A spring-loaded ring floats round a water-jet head and slides on six upright stainless posts. Design the guide that sits in the ring at each post.

The ring's hole is 12.5 mm, through a land 6 mm thick; measure from the land's top. The post is 8 mm across. Above, it steps up to an 11 mm shoulder, which must stop the ring's upward travel on your part, 5 mm above the land. A coil spring, 16 mm outside with 1.3 mm wire, stands at that same level and presses with 33 N. Below, a 15 mm washer stops the ring against the land itself.

The ring must be free to tilt by 3 degrees. Drag can put up to 350 N sideways on one post. Gritty water runs through, and nobody will grease it. That makes 360 a year.

No grease and plenty of grit call for a plastic that slides on wet stainless steel. I choose acetal, turned and bored in one chucking and parted off behind the flange; at 360 a year a mould isn't worth its price.

The bore is 9.5 mm, a loose fit on purpose. Over the bush's 10.7 mm, a tilt of 3 degrees takes up only 0.6 mm of the 1.5 mm of play, so the ring doesn't jam and grit can pass. The 11 mm shoulder still can't enter. In so loose a bore the post touches only along a strip. At 350 N sideways, with a modulus of 2800 MPa for acetal, the strip is about 1.2 mm wide, so the mean pressure is 350 / (1.2 × 10.7) = 27 MPa, with about 35 MPa in the middle. Acetal yields at about 65 MPa, so it bears this. When the ring is tilted, the same load sits on one end of the bore and can press a dent of about 0.1 mm there, which a bore this loose can take.

The flange is 20 mm across and 5 mm thick. It seats the 16 mm spring and meets the shoulder.

The barrel is 0.06 mm over the hole's size, for a press fit, with a small chamfer to start it. It is 5.7 mm long, 0.3 short of the land, so the washer below lands on the metal ring and doesn't push the bush out.

CAD program (CadQuery, mm):

```python
"""Post bush."""

import cadquery as cq

BUSH_D, BUSH_BORE, BUSH_PRESS, BUSH_L, BUSH_FLANGE = 12.5, 9.5, 0.06, 6, (20, 5)   # its play lets the ring tilt by 3 degrees

result = (
    cq.Workplane("XY")
    .circle(BUSH_FLANGE[0] / 2)
    .extrude(BUSH_FLANGE[1])
    .faces("<Z")
    .workplane()
    .circle((BUSH_D + BUSH_PRESS) / 2)
    .extrude(BUSH_L - 0.3)
    .faces("<Z")
    .workplane()
    .hole(BUSH_BORE)
    .faces("<Z")
    .edges()
    .chamfer(0.3)
)
```
